A transformer's two outer phases have six high-voltage tap leads each, which run lengthwise above the top yoke. At three places a support must carry one set of six over it.

Datum: the core's middle plane (x), and the top of the two wooden boards it stands on (z).

- Boards: they give a footing from x = 110 to 160 on both sides, with M10 bolts at x = ±140. The bolts are earthed.
- Yoke: earthed steel, up to z = 23.5 between the footings.
- Leads: 9.5 mm across with their paper, axes at z = 68 and x = 90, 70, 50, 30, 10 and -10. They are already fixed to the tap changer when they are laid in.
- A 19.05 mm insulating rod runs through all three supports at x = -70, z = 53.5.
- Short-circuit current in a lead: 1.4 kA peak.
- Transformer oil at about 80 °C.
- 900 a year.

The leads are live at up to 10 kV over an earthed yoke, so the support is an insulator: densified wood, 25 mm thick, routed to an arch 316 mm long and 73 mm high. The arch's underside at z = 32 clears the yoke by 8.5 mm, and its two feet stand on the boards.

Six grooves in the top edge, 11 mm wide and 10 mm deep, take the 9.5 mm leads. They are open upward because the leads are already fixed at one end; each is laid in and taped down. The force between neighbours is only 2 x 10⁻⁷ x 1400² / 0.02 = 20 N a metre, which tape holds. Lips rounded by 2 mm spare the paper.

The leads stay about 40 mm from the yoke and 35 mm from the nearest bolt's washer. A 19.15 mm hole takes the rod with room for glue. Two 11 mm holes, drilled down through the full height, take the M10 bolts and leave 7 mm of wood on each side.

CAD program (build123d, mm):

```python
"""Lead bridge. It stands on both boards (the cleats), astride the top yoke, and six tap leads are taped down into its grooves.

It is drawn lying flat: x is the brief's x, y is the brief's z (height above the boards), and z runs along the leads from the middle of the thickness.
Constants such as LEAD_RUN_Z, RAIL_Z and CLAMP_TOP count from the ground under the transformer, where the boards' top is at 1182; BRIDGE_H and BRIDGE_ARCH count from the boards' top.
"""

from build123d import *

CLEAR = {4: 4.5, 6: 6.6, 8: 9, 10: 11, 12: 14, 16: 18, 20: 22}
CHANNEL_H = 120.65
PLATE = 6.35
FLOOR = CHANNEL_H + PLATE
STEPS = ((210, 46), (195, 90), (180, 116), (160, 142), (135, 166), (110, 184), (80, 198))  # strip's width, stack over it
STRIP = STEPS[0][0]
WINDOW_H = 620
PAD_H = 8
FOOT_Z, SOLE = FLOOR + PAD_H, 30.5
LOW_YOKE_Z = FOOT_Z + SOLE + STRIP / 2
TOP_YOKE_Z = LOW_YOKE_Z + STRIP + WINDOW_H
CLAMP_H = 127
CLAMP_TOP = TOP_YOKE_Z + CLAMP_H / 2
FLANGE_X = 140  # line of the holes in the clamps' flanges
CLEAT_T = 18
CLEAT_ROOT = 110
CLEAT_R = 5
CLEAT_FILLET = 10
GROOVE_W, GROOVE_DEPTH, GROOVE_R, GROOVE_LIP = 11, 10, 5, 2  # each lead is laid into its groove from above
LEAD_RUN_Z = 1250  # the tap leads cross the yoke at this height, and rise round the tap changer
BRIDGE_L = 316
BRIDGE_H = LEAD_RUN_Z + GROOVE_DEPTH / 2 - CLAMP_TOP - CLEAT_T
BRIDGE_T = 25
BRIDGE_ARCH = 32
BRIDGE_XS = range(90, -11, -20)
RAIL_D = 19.05
RAIL_X = -70
RAIL_Z = LEAD_RUN_Z - (GROOVE_DEPTH + RAIL_D) / 2
GLUE_GAP = 0.1


def outline(points, plane=Plane.XY):
    """A closed sketch through the points; a third number rounds that corner, a negative one chamfers it."""
    with BuildSketch(plane) as sketch:
        with BuildLine():
            Polyline(*[p[:2] for p in points], close=True)
        make_face()
        for u, v, size in (p for p in points if len(p) == 3):
            corner = sketch.vertices().sort_by_distance((u, v, 0))[0]
            if size > 0:
                fillet(corner, size)
            else:
                chamfer(corner, -size)
    return sketch.sketch


def lead_grooves(places, edge, floor):
    """The corners (along, across) of a row of round-lipped grooves in a board's edge, in rising order."""
    section = [(-GROOVE_W / 2, edge, GROOVE_LIP), (-GROOVE_W / 2, floor, GROOVE_R), (GROOVE_W / 2, floor, GROOVE_R), (GROOVE_W / 2, edge, GROOVE_LIP)]
    return [(place + along, across, radius) for place in sorted(places) for along, across, radius in section]


half = BRIDGE_L / 2
with BuildPart() as bridge:
    side = [(CLEAT_ROOT, BRIDGE_ARCH, CLEAT_FILLET), (CLEAT_ROOT, 0), (half, 0), (half, BRIDGE_H, CLEAT_R)]
    grooves = lead_grooves(BRIDGE_XS, BRIDGE_H, BRIDGE_H - GROOVE_DEPTH)[::-1]
    extrude(outline(side + grooves + [(-p[0], *p[1:]) for p in side[::-1]]), BRIDGE_T / 2, both=True)
    with Locations((RAIL_X, RAIL_Z - CLAMP_TOP - CLEAT_T)):
        Hole((RAIL_D + GLUE_GAP) / 2)
    with Locations(Plane.XZ), GridLocations(2 * FLANGE_X, 0, 2, 1):
        Hole(CLEAR[10] / 2)

result = bridge.part
```
